The side wall of a centrifugal blower's scroll also has to carry its motor. The motor weighs 16 kg, with its weight about 130 mm out from the wall, and runs at 2850 rpm. It has a 95 mm spigot and four M8 threads on a 115 mm circle, at 45° to the vertical. From the shaft's axis, the scroll's 2 mm wrapper reaches 157 mm to one side, 197 mm to the other and 177 mm down; it is welded to this wall. A mounting flange, from which the whole blower hangs, has its underside 199 mm above the axis. 120 blowers a year, in filtered indoor air.

The motor hangs from this wall alone, so it is 6 mm mild steel plate, while the wrapper can stay at 2 mm. The motor's moment is 16 × 9.81 × 0.13 = 20 N m. Across the bore, 275 mm of plate is left, and the stress is about 12 MPa. The thickness is there for stiffness against vibration.

The outline is a plain rectangle of 370 x 384 mm. It stands 8 mm outside the wrapper at both sides and below, as a ledge for the weld, and ends at the flange above.

The laser cuts everything in one pass: a 95.2 mm bore that centres the spigot with 0.2 mm of play, and four 9 mm holes.

The part in FreeCAD (millimetres):

```python
"""Scroll motor cheek. The origin is the middle of the plate, on its face toward the scroll; y is up, and the shaft's axis is at x = -20, y = -7."""

import math

import FreeCAD as App
import Part
from FreeCAD import Vector

DECK = 3
PLATE = 6
CLEAR = {4: 4.5, 6: 6.6, 8: 9, 12: 13.5}
CENTRE = [(0, 0)]


def middle(rect):
    return (rect[0] + rect[1]) / 2, (rect[2] + rect[3]) / 2


def extent(rect):
    return rect[1] - rect[0], rect[3] - rect[2]


def ring(diameter, count, start=0, about=(0, 0)):
    turns = [math.radians(start + 360 * k / count) for k in range(count)]
    return [(about[0] + diameter / 2 * math.cos(a), about[1] + diameter / 2 * math.sin(a)) for a in turns]


def within(rect, points):
    """The points as measured from the rectangle's middle."""
    return [(u - middle(rect)[0], v - middle(rect)[1]) for u, v in points]


NEAR_SEAM = 1990
BLOWER = Vector(-300, 290, 1780)  # on the impeller's axis, at the motor cheek
FLANGE_THICK = 8
SCROLL_TOP = NEAR_SEAM - DECK - FLANGE_THICK - BLOWER.z
SCROLL_CHEEK = (-165, 205, -185, SCROLL_TOP)
MOTOR_BOLTS = ring(115, 4, 45)

rect = SCROLL_CHEEK
holes = {95.2: CENTRE, CLEAR[8]: MOTOR_BOLTS}
thick = PLATE

width, height = extent(rect)
piece = Part.makeBox(width, height, thick, Vector(-width / 2, -height / 2, -thick))

drills = []
for diameter, points in holes.items():
    for x, y in within(rect, points):
        drills.append(Part.makeCylinder(diameter / 2, thick + 2, Vector(x, y, -thick - 1)))

result = piece.cut(drills)
Part.show(result)
```
